A robot's head is cased in two halves, and this is the one that takes the screws; metal parts inside carry the load. Measure from the crossing of the wrist axis and the tool axis. Ahead, a turning 54 mm flange begins at 56.5 mm. Behind, a 21 mm square lit key must show at the end face, 42 mm back; its module is 24 mm square up to 38 mm back, and a 36 x 26 x 1.6 mm circuit board lies across the tool axis 24 to 25.5 mm back. Down the wrist axis a turning collar, 54.8 mm across, ends 46.4 mm away, with a 48.6 mm lip 2.6 mm long. Opposite it, 15 mm back, a connector with an M10 thread and a nut passes the wall. Servo and bracket fill 28 mm across both axes, from 19 back to 18 ahead, and a 42 mm bearing flange follows to 23. Along the wrist axis the servo reaches 34 mm toward the collar and 12 mm the other way, and the bracket's foot begins 36 mm toward the collar. 1,200 a year.

Key, connector, collar and flange are all centred in the plane of the two axes, so I part the casing there. Each opening is then half in this piece and open to the parting, and the PC-ABS moulding needs no slides. The window's sides lean by 3°, where steel shuts on steel.

The wall is 2.5 mm. The shell ends 0.8 mm short of the flange and of the wrist's collar, and the collar's lip has 0.6 mm round it.

A cross of 1.5 mm ribs is cut to the shape of servo, bracket and bearing flange, so the casing locates itself on the metal without screws into it. Two slotted ribs hold the circuit board by its edge, and it slides in before the halves close. The connector gets a flat outside, because its nut can't seat on a round wall.

Four 6.2 mm bosses take tapping screws from the other half, and their ends stand 1 mm proud to enter it and keep the halves in line.

CAD program (CadQuery, mm):

```python
"""Head shell. The origin is where the wrist axis (J5) and the tool axis (J6) cross.
+X points ahead to the flange, -Y down the wrist axis to the collar, and the halves part at z = 0."""

import math
import cadquery as cq

WRIST_L = 95
FLANGE_L = 65.5
TAPPING_PILOT = 2.35  # at the mouth, for 2.9 screws
SMALL_NOSE, SMALL_TAIL, SMALL_DEPTH = 12, 34, 32
RECESS_T = 1.5
CUP_D = 42
CUP_FLANGE = 5
SMALL_FACE = 13
WRIST_FOOT = 41
WRIST_W = 28
WRIST_T = 5
FLANGE_T = 9
WALL, DRAFT, END_DRAFT = 2.5, 1, 0.6
SHUT_OFF = 3  # degrees, where steel shuts on steel in a mould; the sides of the key's window lean so
SEAM, BLEND = 0.8, 5
BOSS_D, RIB_T = 6.2, 1.5
BALL_R = 37.5
J5_R = 27.4
J5_COLLAR_H = 48.6
HEAD_TOP, HEAD_EDGE, HEAD_CROWN = 42, 2, 1.5
HEAD_ROWS = ((HEAD_EDGE - HEAD_TOP, 27.2), (12, 29), (FLANGE_L - FLANGE_T - SEAM, 27.4))
HEAD_COLLAR = WRIST_L - J5_COLLAR_H - SEAM
HEAD_SCREWS = [(x, z) for x, half in ((-30, 18), (46, 18.5)) for z in (-half, half)]
CRADLE = 2.2
MODULE_T = 11.5
MODULE_KEY = 21
HEAD_BOARD = (36, 26, 1.6)
PIN_BODY = 2.5
HEAD_BOARD_X = WALL + MODULE_T + PIN_BODY - HEAD_TOP
SOCKET_X = -15
SOCKET_SEAT = 28.6
SOCKET_M = 10


def slope(degrees):
    return math.tan(math.radians(degrees))


def turned(*outline):
    """A solid turned about Z from (radius, z) corners."""
    return cq.Workplane("XZ").polyline(outline).close().revolve(360, (0, 0, 0), (0, 1, 0))


def post(d, z0, z1, grow=0.5):
    """A moulded post or core pin, d across at z0, that grows toward z1 by its draft."""
    return turned((0, z0), (d / 2, z0), (d / 2 + abs(z1 - z0) * slope(grow), z1), (0, z1))


def block(x0, x1, y0, y1, z0, z1, grow=0):
    """A rectangular rib or pocket that starts at z0 and grows toward z1 by its draft."""
    more = 2 * abs(z1 - z0) * slope(grow)
    return (
        cq.Workplane("XY", origin=((x0 + x1) / 2, (y0 + y1) / 2, z0))
        .rect(abs(x1 - x0), abs(y1 - y0))
        .workplane(offset=z1 - z0)
        .rect(abs(x1 - x0) + more, abs(y1 - y0) + more)
        .loft(ruled=True)
    )


def half_outline(inset):
    """One side of the head's outline, so far inside its surface; an inner one runs past the open end."""
    (x0, r0), (x1, r1), (x2, r2) = [(x, r - inset) for x, r in HEAD_ROWS]
    top = x0 - (HEAD_EDGE - HEAD_CROWN - inset)
    bend = HEAD_EDGE * (1 - math.sqrt(0.5))
    return (
        cq.Workplane("XY")
        .moveTo(top - HEAD_CROWN, 0)
        .lineTo(top, r0 - HEAD_EDGE)
        .threePointArc((top + bend, r0 - bend), (top + HEAD_EDGE, r0))
        .spline([(x1, r1), (x2 + inset, r2)], tangents=[(1, 0), (1, 0)], includeCurrent=True)
        .lineTo(x2 + inset, 0)
        .close()
    )


def upper(body):
    """The part of a body above the parting."""
    return body.intersect(cq.Workplane("XY").box(200, 200, 100, centered=(True, True, False)))


def head_body(inset):
    """The upper half of the head with its collar, so far inside its surface."""
    top = HEAD_COLLAR + (1 if inset else 0)
    collar = post(2 * (J5_R - inset + (HEAD_COLLAR - top) * slope(DRAFT)), top, 0, DRAFT)
    body = (
        half_outline(inset)
        .revolve(360, (0, 0, 0), (1, 0, 0))
        .union(collar.rotate((0, 0, 0), (0, 0, 1), 180))
        .edges()
        .filter(lambda e: e.geomType() != "LINE" and 1 < e.Center().z < BALL_R)
        .fillet(BLEND + inset)
    )
    return upper(body.rotate((0, 0, 0), (1, 0, 0), 90))


def end_draft(x):
    """What lies beyond an open end that faces along +X; the end leans back from the parting."""
    back = x - 2 * BALL_R * slope(END_DRAFT)
    return (
        cq.Workplane("XZ")
        .polyline([(x, 0), (back, 2 * BALL_R), (x + WALL, 2 * BALL_R), (x + WALL, -2 * BALL_R), (back, -2 * BALL_R)])
        .close()
        .extrude(2 * BALL_R, both=True)
    )


def wall_at(x, y):
    """How far the inside of the wall lies from the parting."""
    section = cq.Face.makeFromWires(half_outline(WALL).val())
    line = cq.Edge.makeLine(cq.Vector(x, 0, 0), cq.Vector(x, BALL_R, 0))
    r = section.intersect(line).Edges()[0].Length()
    return math.sqrt(r * r - y * y)


def pilot_hole(mouth, end):
    return post(TAPPING_PILOT, mouth, end, -0.55)


def at_socket(body):
    """Stands a body turned about Z on the axis of the tool socket, which points along +Y."""
    return body.rotate((0, 0, 0), (1, 0, 0), -90).translate((SOCKET_X, 0, 0))


back, front, side = SMALL_FACE - SMALL_DEPTH, SMALL_FACE + WRIST_T, WRIST_W / 2
wide, high, thick = HEAD_BOARD

half = (
    head_body(0)
    .cut(head_body(WALL))
    .cut(end_draft(HEAD_ROWS[-1][0]))
    .cut(end_draft(HEAD_COLLAR).rotate((0, 0, 0), (0, 0, 1), -90))
)

start = side - CRADLE  # a cross of ribs holds the J6 servo, its bracket and its bearing housing
inside = (
    block(back - CRADLE, front + CUP_FLANGE + CRADLE, -RIB_T / 2, RIB_T / 2, start, BALL_R, 0.6)
    .union(block(-RIB_T / 2, RIB_T / 2, WRIST_T - WRIST_FOOT + 0.2, SMALL_NOSE + CRADLE, start, BALL_R, 0.6))
    .cut(block(back, front, -SMALL_TAIL, SMALL_NOSE, 0, side))
    .cut(block(front - RECESS_T, front + CUP_FLANGE, -5, 5, 0, CUP_D / 2 + 0.2))
    .cut(block(front, 2 * front, -5, 5, 0, CUP_D / 2 - CRADLE))
)
for y in (-high / 3, high / 3):  # slotted ribs hold the board
    inside = inside.union(
        block(HEAD_BOARD_X - CRADLE, HEAD_BOARD_X + thick + CRADLE, y - RIB_T / 2, y + RIB_T / 2, wide / 2 - CRADLE, BALL_R, 0.6)
    )
inside = inside.cut(block(HEAD_BOARD_X, HEAD_BOARD_X + thick + 0.1, -high / 2, high / 2, 0, wide / 2))
for x, y in HEAD_SCREWS:
    inside = inside.union(post(BOSS_D, 0, BALL_R, 0.6).translate((x, y, 0)))
half = half.union(inside.intersect(head_body(WALL / 2)))

# a flat for the socket's nut
pad = turned((0, SOCKET_SEAT - WALL), (8.5, SOCKET_SEAT - WALL), (7, SOCKET_SEAT), (0, SOCKET_SEAT))
half = half.union(upper(at_socket(pad)))

# the window of the LED module, and the seat of the tool socket with its hole
key = MODULE_KEY / 2 + 0.1
seat = turned(
    (0, SOCKET_SEAT - 2 * WALL),
    (7, SOCKET_SEAT - 2 * WALL),
    (7, SOCKET_SEAT - WALL),
    (SOCKET_M / 2 + 0.1, SOCKET_SEAT - WALL),
    (SOCKET_M / 2 + 0.1, SOCKET_SEAT),
    (0, SOCKET_SEAT),
)
half = half.cut(block(-HEAD_TOP - 1, WALL + HEAD_CROWN + 1 - HEAD_TOP, -key, key, key, -1, SHUT_OFF)).cut(at_socket(seat))

for x, y in HEAD_SCREWS:  # one half's bosses enter the other's
    half = half.union(post(BOSS_D - 1, 0, -1, -2).translate((x, y, 0)))
    half = half.cut(pilot_hole(-1, wall_at(x, abs(y) + 1)).translate((x, y, 0)))

result = half
```
